- A removable cover for the wiring space in the foot of a small vacuum pump. It comes off for heater changes and carries no load.
- Datum: the pump's axis and the ends of two bosses. Angles run anticlockwise, seen from above.
- Bosses: at 0 and 180 degrees, 15.5 mm off the axis, with blind M3 threads. They belong to a boiler at about 240 °C.
- Surrounding shield: 74.4 mm bore, foot 3 mm below the boss ends. Nothing may stand out below that foot. The sight glass is at 180 degrees.
- Cord grip at 90 degrees: reaches in to 33.7 mm from the axis and 0.75 mm below the boss ends, 9 mm wide there.
- Grommet at 55 degrees: below the boss ends it is 0.4 mm deep, 4 mm wide and reaches in to 36 mm.
- Exposed metal must be earthed; the bosses are.
- Quantity: 1,000 a year.

Two hot bosses hold this cover, which rules out common plastics. Stainless 304 sheet stands the heat, and it is earthed through the bosses. The plate is flat, so laser cutting finishes its outline and holes without a die.

Height sets the thickness. Below the boss ends there are 3 mm. An M3 button head takes 1.65 mm and its washer 0.4 mm, so 0.8 mm sheet leaves 0.15 mm. With 1 mm sheet the heads would stand out below the shield.

The disc is 73 mm across, which leaves 0.7 mm to the shield. Two notches in the rim clear the cable fittings: one 11 mm wide, cut to 33.4 mm from the axis, for the cord grip, and one 6 mm wide, cut to 35.5 mm, for the grommet. On the sight-glass side the plate ends in a straight edge 24 mm from the axis. Two 3.4 mm holes, 31 mm apart, take the screws.

CAD program (FreeCAD, mm):

```python
"""Base plate. z = 0 is its underside; its top, at z = 0.8, lies against the boss ends."""

import FreeCAD as App
import Part
from FreeCAD import Vector

COLLAR_R = 38
CLEARANCE = {3: 3.4, 4: 4.5}
SHEET = 0.8
STUD_CIRCLE = 15.5
BASE_R = 36.5
BASE_FLAT = -24
CORD_ANGLE = 90
CORD_HOLE = 11
GROMMET_ANGLE = 55
GROMMET_BORE = 6


def notched_disc(radius):
    """A plate in the shield, clear of cord grip and grommet."""
    disc = Part.makeCylinder(radius, SHEET)
    # Seam on the -x side, where the flat removes it
    disc.rotate(Vector(0, 0, 0), Vector(0, 0, 1), 180)
    for angle, deep, wide in ((CORD_ANGLE, 4.6, CORD_HOLE), (GROMMET_ANGLE, 2.5, GROMMET_BORE)):
        notch = Part.makeBox(2 * deep, wide, SHEET, Vector(COLLAR_R - deep, -wide / 2, 0))
        notch.rotate(Vector(0, 0, 0), Vector(0, 0, 1), angle)
        disc = disc.cut(notch)
    return disc


part = notched_disc(BASE_R)
part = part.cut(Part.makeBox(BASE_R, 2 * BASE_R, SHEET, Vector(BASE_FLAT - BASE_R, -BASE_R, 0)))
for x in (STUD_CIRCLE, -STUD_CIRCLE):
    part = part.cut(Part.makeCylinder(CLEARANCE[3] / 2, SHEET, Vector(x, 0, 0)))

result = part
Part.show(result)
```
